This is one half of the cover over a robot's shoulder joint. Two per robot, 200 a year.

Axes: y is the joint's axis; z points out from the body; the origin is where they meet. This half covers y > 0, and its partner meets it at y = 0.

- An aluminium bracket carries it. Its foot lies from z = −65 to −55, with a radius of 26, drawn out to a cheek 52 wide whose outer face is y = 42. An M3 thread enters that face at x = 0, z = −58.5. Screw heads and a cable on the cheek reach y = 46.
- The upper arm's knuckle swings about y. It is 60 wide (y = ±30), with a radius of 45. Its limb goes from 10° behind +x, over +z, to 30° beyond it. From 55 off the axis the limb is round, with a radius of 37 that grows to 41 at 64 and 44 at 80.
- The torso's side ends at z = −65.5, and the cap turns against it.

The metal may reach 80 °C. The cover is seen by everyone, gets knocked, and must come off with the arm in place.

Heat and shape settle the process. The cover sits on 80 °C metal, so it is printed in a resin that keeps its shape to 100 °C, then smoothed and painted. Its inner bulkhead and boss would be hard to form from sheet.

The shell is 2 thick. It starts at z = −63, which leaves 2.5 to the torso, with a radius of 61, and narrows to a barrel of radius 48 about y. The slot takes the barrel's crown, so the half ends over the cheek at about z = 42. Its inside clears the screw heads and the cable.

The slot for the knuckle reaches y = 31, 1 more than the knuckle. It is cut deep on the +x side, down to about z = −55, where the limb swings back past the joint. On the −x side it stops at −18, which keeps the root stiff.

A 2.4 thick bulkhead goes round the bracket's foot, and one M3 screw holds the half, with its boss on the cheek's outer face. The bulkhead has the 0.3 a side that a print needs, and alone it would let the half turn 6.5° about the screw, while the rim rubs on the torso from 2.3°. So two ribs, 2 thick, stand inside, 0.3 off the cheek's straight sides, from the bulkhead up to z = −20 and from y = 35 out to the shell. They end 38.5 from the screw, which has 0.2 of play in its hole, so the turn stops at 0.5 / 38.5, or 0.7°. That takes 0.8 of the rim's 2.5 to the torso. The head sits in a Ø6.2 counterbore, 3 off the metal.

The model, in FreeCAD:

```python
"""Shoulder cap drive side."""

import math

import FreeCAD as App
import Part
from FreeCAD import Vector

TO_J2 = 65  # from the axis to the foot's seat
SEAM = 0.5
COVER_WALL = 2
SHOULDER_CAP = [(-63, 61, 61, 2), (-40, 58, 59, 2.2), (-15, 51, 54, 2.5), (48, 48, 51, 2.6)]
CLEAR = {2: 2.4, 2.5: 2.9, 3: 3.4, 4: 4.5, 5: 5.5, 6: 6.6, 8: 9}
PRINT_GAP = 0.3

FOOT = 10
FOOT_SCREW = 6.5
FACE = 34  # the cheek's inner face, from the limb's middle
CHEEK = 8
CHEEK_R = 26
TONGUE = 30  # half width of the tongue
SLOT = ((-70, -18), (-30, -18), (25, -48), (70, -57), (70, 60), (-70, 60))  # (x, z) of the slot in the fork's cover


def spline(points, start, end):
    """A cubic through points at even parameters, with the given derivatives at its ends."""
    n = len(points) - 1
    bends = [points[1] - points[0] - start]
    bends += [points[k - 1] - points[k] * 2 + points[k + 1] for k in range(1, n)]
    bends.append(end - points[n] + points[n - 1])
    diagonal = [2.0] + [4.0] * (n - 1) + [2.0]
    for k in range(1, n + 1):
        bends[k] = bends[k] - bends[k - 1] * (1 / diagonal[k - 1])
        diagonal[k] -= 1 / diagonal[k - 1]
    bends[n] = bends[n] * (1 / diagonal[n])
    for k in reversed(range(n)):
        bends[k] = (bends[k] - bends[k + 1]) * (1 / diagonal[k])
    poles = [points[0], points[0] + start * (1 / 3)]
    poles += [points[k] - bends[k] for k in range(1, n)]
    poles += [points[n] - end * (1 / 3), points[n]]
    curve = Part.BSplineCurve()
    curve.buildFromPolesMultsKnots(poles, [4] + [1] * (n - 1) + [4], [float(k) for k in range(n + 1)], False, 3)
    return curve.toShape()


def half_outline(z, half, mid, deep, n, count=12):
    """Half of a section at z, from +x over to -x: 'deep' from y = mid, n 2 an ellipse and 4 nearly square."""
    turns = [k * math.pi / 400 for k in range(401)]
    rise = [abs(math.sin(t)) ** (2 / n) if 0 < k < 400 else 0 for k, t in enumerate(turns)]
    fine = [Vector(half * math.copysign(abs(math.cos(t)) ** (2 / n), math.cos(t)), mid + deep * r, z) for t, r in zip(turns, rise)]
    run = [0]
    for a, b in zip(fine, fine[1:]):
        run.append(run[-1] + (b - a).Length)
    points = [fine[0]]
    for k in range(1, count):
        s = run[-1] * k / count
        i = max(j for j in range(400) if run[j] <= s)
        points.append(fine[i] + (fine[i + 1] - fine[i]) * ((s - run[i]) / (run[i + 1] - run[i])))
    points.append(fine[-1])
    way = Vector(0, run[-1] / count, 0)
    return spline(points, way, way * -1)


def even(rows, step):
    """Rows at even steps, on curves that pass through the given ones and never overshoot them."""
    steps = [math.hypot(b[0] - a[0], max(abs(v - u) for u, v in zip(a[1:4], b[1:4]))) for a, b in zip(rows, rows[1:])]
    rates = [[(v - u) / h for u, v in zip(a, b)] for a, b, h in zip(rows, rows[1:], steps)]
    slopes = [rates[0], *([2 * p * q / (p + q) if p * q > 0 else 0 for p, q in zip(a, b)] for a, b in zip(rates, rates[1:])), rates[-1]]
    out, count = [], max(round(sum(steps) / step), 16)
    for i in range(count):
        s, k = i * sum(steps) / (count - 1), 0
        while k < len(steps) - 1 and s > steps[k]:
            s, k = s - steps[k], k + 1
        t, h = s / steps[k], steps[k]
        out.append([(1 + 2 * t) * (1 - t) ** 2 * a + t * (1 - t) ** 2 * h * p + t * t * (3 - 2 * t) * b + t * t * (t - 1) * h * q
                    for a, b, p, q in zip(rows[k], rows[k + 1], slopes[k], slopes[k + 1])])
    return out


def inset(rows, wall):
    """Rows (z, half width, y0, y1, n) one wall further in."""
    near = [(rows[max(k - 1, 0)], rows[min(k + 1, len(rows) - 1)]) for k in range(len(rows))]
    return [(r[0], *(r[i] + way * wall * math.hypot(1, (b[i] - a[i]) / (b[0] - a[0])) for i, way in ((1, -1), (2, 1), (3, -1))), r[4])
            for r, (a, b) in zip(rows, near)]


def closed(rows, depth, wall):
    """Closes the last row over depth, as a barrel about y."""
    z, half, y0, y1, n = rows[-1]
    mid, tip = (y0 + y1) / 2, []
    for f in (1, 0.99, 0.97, 0.93, 0.87, 0.8, 0.7, 0.6, 0.5, 0.4, 0.3, 0.2, 0.12, 0.05):
        out = math.sqrt(1 - f * f)
        g = (1 - out ** n) ** (1 / n)
        tip.append((z - depth + (depth - wall) * out, half * f, mid + (y0 - mid) * g, mid + (y1 - mid) * g, n + (2.4 - n) * out ** 2))
    return [*rows[:-1], *tip]


def lofted(rows, step=12, past=0):
    """A smooth solid along z through rows (z, half width, y0, y1, n). It keeps the +y side of the parting and reaches 'past' over it."""
    wires = []
    for z, half, y0, y1, n in even(rows, step):
        y = -past
        parting = Part.LineSegment(Vector(-half, y, z), Vector(half, y, z)).toShape()
        wires.append(Part.Wire([half_outline(z, half, y, y1 - y, n), parting]))
    return Part.makeLoft(wires, True, False, False, 8)


def limb(wall=0):
    """The body of the shoulder cap in the frame of its fork, or with a wall the room inside it."""
    rows = [(z, high, -wide, wide, n) for z, high, wide, n in SHOULDER_CAP]
    depth = rows[-1][0]
    if wall:
        rows = inset(rows, wall)
        rows[0] = (rows[0][0] - 1, *rows[0][1:])
    return lofted(closed(rows, depth, wall), 10, 1 if wall else 0)


def block(x0, x1, y0, y1, z0, z1):
    return Part.makeBox(abs(x1 - x0), abs(y1 - y0), abs(z1 - z0), Vector(min(x0, x1), min(y0, y1), min(z0, z1)))


def rod(d, start, way, long):
    return Part.makeCylinder(d / 2, long, start, way)


Y = Vector(0, 1, 0)


def make_fork_cover():
    """Half of the shoulder cap: a shell with a bulkhead at its screw, and the slot that the tongue swings in."""
    z, metal = FOOT_SCREW - TO_J2, FACE + CHEEK  # the screw's place along the limb, and height of the metal

    room = limb(COVER_WALL)
    room = room.cut(block(-70, 70, -70, 70, z - 1.2, z + 1.2))
    room = room.cut(rod(9.5, Vector(0, -5, z), Y, 75))
    for k in (-1, 1):  # ribs beside the cheek, which keep the half from turning about its one screw
        room = room.cut(block(k * (CHEEK_R + PRINT_GAP), k * (CHEEK_R + PRINT_GAP + COVER_WALL), FACE + 1, 70, z, -20))

    cover = limb().cut(room)
    points = [Vector(a, -TONGUE - 1, b) for a, b in SLOT]
    slot = Part.Face(Part.makePolygon(points + points[:1])).extrude(Vector(0, 2 * TONGUE + 2, 0))
    cover = cover.cut(slot)
    # room for the bracket's foot, as wide as the cheek
    wide = CHEEK_R + PRINT_GAP
    cover = cover.cut(block(-wide, wide, -1, FACE + CHEEK, -TO_J2 - 3, -TO_J2 + FOOT + 4))
    cover = cover.cut(rod(CLEAR[3], Vector(0, 0, z), Y, 70))
    cover = cover.cut(rod(6.2, Vector(0, metal + 3, z), Y, 70))
    cover = cover.cut(block(-70, 70, -SEAM / 4, SEAM / 4, -250, 60))
    return cover.removeSplitter()


result = make_fork_cover()
Part.show(result)
```
